A cleaning robot of 4.6 kg drives on two of these, so 200,000 are needed a year. Taking the inboard face of the support bearing next to the hub as zero and inboard as positive, the driving stub is a hexagon 6.8 mm across flats from 0 to 6 with a 2.4 mm hole in its end, and the wheel may touch only the bearing's inner ring, up to 9.3 across. A soft tyre is moulded round it at 31 mm radius from -9 to 9.4, the bearing's fixed boss, 16.2 across, reaches inside from the outboard side as far as 0, and a fixed ring 41 across as far as -7.5, to keep hair out. It turns at 75 rpm with 0.3 N m, 1 N m at the peak, and may briefly carry the whole robot.

ABS is stiff enough here, and the tyre can be moulded straight over it. The wheel is a cup: a 2 mm disc closes the inboard side and the rim is about 2 mm thick, so the outboard side stays open for the bearing's boss and the hair ring.

The hub slides on the hexagon for 5.9 mm. At 1 N m, if half of each flat bears evenly, it takes 1 / (6 × 0.98 mm) = 170 N, or 15 MPa, which ABS bears. A central screw draws the hub up against the stub's end, which leaves a nose 9.3 mm across 0.1 mm off the bearing. The nose can touch the inner ring alone, so nothing rubs on the outer one.

Six ribs, 1.3 thick, run from hub to rim and carry the robot's weight without a heavy disc. The screw's head sits in a shallow recess. Everything faces along the axle, so the mould needs no slides.

The part in CadQuery (millimetres):

```python
"""Wheel. Here z runs along the axle and points outboard; the brief's zero, the bearing's inboard face, lies at z = -13."""

import math
import cadquery as cq

RIB_DRAFT = 0.6
CLEAR = 3.2
TYRE_X = (108.6, 127)
RIM_R = 31
ARM_X = 131
WHEEL_HEX = 6.8
WHEEL_SEATS = (-0.5, -13)
WHEEL_SCREW_Z = -21

(z0, z1), seat, nose = (x - ARM_X for x in TYRE_X), WHEEL_SCREW_Z, WHEEL_SEATS[1] - 0.1

profile = [
    (0, seat), (7, seat), (8.2, z0), (RIM_R - 0.1, z0), (RIM_R + 0.1, z1), (RIM_R - 1.7, z1),
    (RIM_R - 2, z0 + 2), (9.2, z0 + 2), (8, seat + 2), (6.2, seat + 2),
    (6.1, nose - 0.4), (4.65, nose - 0.4), (4.65, nose), (0, nose),
]  # its nose faces the bearing's inner ring only, 0.1 off it
inner_corners = (RIM_R - 2, 9.2, 6.2)

wheel = (
    cq.Workplane("XZ")
    .polyline(profile)
    .close()
    .revolve(360, (0, 0, 0), (0, 1, 0))
    .edges("%CIRCLE")
    .filter(lambda e: any(abs(e.radius() - r) < 0.01 for r in inner_corners))
    .fillet(1)
)

# ribs, each running right across the hub
rib = (
    cq.Workplane("XY", origin=(0, 0, z0 + 1.5))
    .rect(2 * (RIM_R - 1.5), 1.3)
    .extrude(nose - 1 - (z0 + 1.5), taper=RIB_DRAFT)
)
for angle in (0, 60, 120):
    wheel = wheel.union(rib.rotate((0, 0, 0), (0, 0, 1), angle))

socket = (
    cq.Workplane("XY", origin=(0, 0, nose))
    .polygon(6, 2 * (WHEEL_HEX + 0.15) / math.sqrt(3))
    .extrude(seat + 2 - nose, taper=RIB_DRAFT)
)
screw = cq.Workplane("XY", origin=(0, 0, -25)).circle(CLEAR / 2).extrude(25)

result = wheel.cut(socket).cut(screw)
```
